A plastic drain pipe is held against the outlet of a food grinder by this part, which must squeeze a ring gasket evenly and be removable for service. The pipe has a 50 mm flange, 2.5 mm thick, and is 39.4 mm across where it leaves the flange; its far end is thinner and plain. Centred on the pipe, two bosses with M4 threads stand 27 mm to either side, in notches in the flange's edge, and are level with its outer face once the gasket is fully squeezed. The screws are 12 mm long and the threads 11 mm deep. Splashes and damp air reach it inside the cover. At 30,000 a year, it must be cheap.

A flat part can do the whole job, because the bosses already set the gasket's squeeze: the screws pull the plate down until it bottoms on them. It is blanked from 3 mm DC01 steel in one stroke of a compound die, then zinc plated against the damp.

The centre hole is 40.4 mm, so the plate slips over the pipe's plain end and still has 0.5 mm of play at the root. Its round middle matches the 50 mm flange and leaves a 4.8 mm band round the hole that bears on it.

That band is also where the plate bends most, midway between the screws. Thickness is what keeps it straight there: at 2 mm it would bend 3.4 times as much. Two ends of 7 mm radius carry 4.5 mm screw holes, and 4 mm fillets blend them into the middle. The screws reach 9 mm into the bosses.

The part in OpenSCAD (millimetres):

```openscad
// Clamp plate.

$fn = 96;

OUTLET_SCREW_X = 27;
CLAMP_T = 3;
CLAMP_HOLE = 40.4;
CLAMP_R = 25;
CLAMP_END_R = 7;
M4_CLEAR = 4.5;
FILLET_R = 4;

module outline() {
    // Round the inner corners where the ears meet the disc.
    offset(r = -FILLET_R) offset(delta = FILLET_R) {
        circle(r = CLAMP_R);
        hull()
            for (x = [-OUTLET_SCREW_X, OUTLET_SCREW_X])
                translate([x, 0]) circle(r = CLAMP_END_R);
    }
}

module plate() {
    linear_extrude(height = CLAMP_T)
        difference() {
            outline();
            circle(d = CLAMP_HOLE);
            for (x = [-OUTLET_SCREW_X, OUTLET_SCREW_X])
                translate([x, 0]) circle(d = M4_CLEAR);
        }
}

plate();
```
